Five bottles, each 50 mm across and 220 g, stand in a row on this part until it moves 27 mm sideways and lets them fall. Six work together, one in the middle of each 54 mm lane, on two 25 mm sleeves across the lanes. With x = 0 at the first sleeve, the second lies at 364 mm; both axes are 42 mm below the running level. The row fills x = 44 to 294 mm and must stop there, though the queue pushes it with up to 38 N. A feed plate 5 mm thick ends at x = 40 mm, its top 0.7 mm below the running level. Lane dividers 2 mm thick hang 4 mm above that level and end at x = 292 mm. Bottles may be wet; 240 are needed yearly.

After the move the strip must hide under a divider, so it may be no thicker than that: 2 mm. Neighbouring strips then leave 52 mm for a 50 mm bottle. The row stands on the sheet's edge, and the dividers keep it upright. I laser-cut the strip from 304 and weld it to the sleeves through 25.3 mm holes.

The body is 26 mm deep, so 11 N of bottles hardly bend it. Its top starts 1 mm beyond the feed plate and 1 mm below it, then rises to the running level within 5 mm, so no bottle trips.

A lug at x = 294 mm, 12 mm long and 22 mm high, stops the row. At 38 N on its tip it sees 17 MPa. As the strip shifts, the lug slides off the round bottle and takes the pressure off the row before it falls. It passes 2 mm clear of the dividers' ends.

The model, in CadQuery:

```python
"""Riding strip. A row of bottles stands on its edge, against the lug. As the strip shifts, the lug slides off the round bottle and so relieves the row.
Here the first sleeve lies at x = 96, not at 0 as in the brief; z = 0 is the running level."""

import cadquery as cq

ROWS = 5
BOTTLE_D = 50
PLATE_T = 2
GRID_X = 265
GRID_FRONT = GRID_X + ROWS * BOTTLE_D / 2
SLIP = 0.3
SLEEVE_D = 25
EYE_R = 20
DEAD_X = (-34, 136)
DEAD_T = 5
DEAD_DROP = 0.7
DEAD_SEAT = -DEAD_T - DEAD_DROP
STRIP_SLIDE_X = (96, 460)
STRIP_SLIDE_Z = -42


rear, front = STRIP_SLIDE_X
z, start = STRIP_SLIDE_Z, DEAD_X[1] + 1
strip = (
    cq.Workplane("XZ")
    .polyline([
        (rear, z + EYE_R), (start, DEAD_SEAT - 3), (start, -DEAD_DROP - 1), (start + 5, 0),
        (GRID_FRONT, 0), (GRID_FRONT, 22), (GRID_FRONT + 12, 22), (GRID_FRONT + 12, -2), (front, z + EYE_R),
        (front, z - EYE_R), (GRID_FRONT + 10, -26), (start + 13, -26), (rear, z - EYE_R),
    ])
    .close()
    .extrude(PLATE_T / 2, both=True)
    .pushPoints([(rear, z), (front, z)])
    .circle(EYE_R)
    .extrude(PLATE_T / 2, both=True)
)
sleeve_holes = (
    cq.Workplane("XZ")
    .pushPoints([(rear, z), (front, z)])
    .circle((SLEEVE_D + SLIP) / 2)
    .extrude(PLATE_T, both=True)
)
strip = strip.cut(sleeve_holes)

result = strip
```
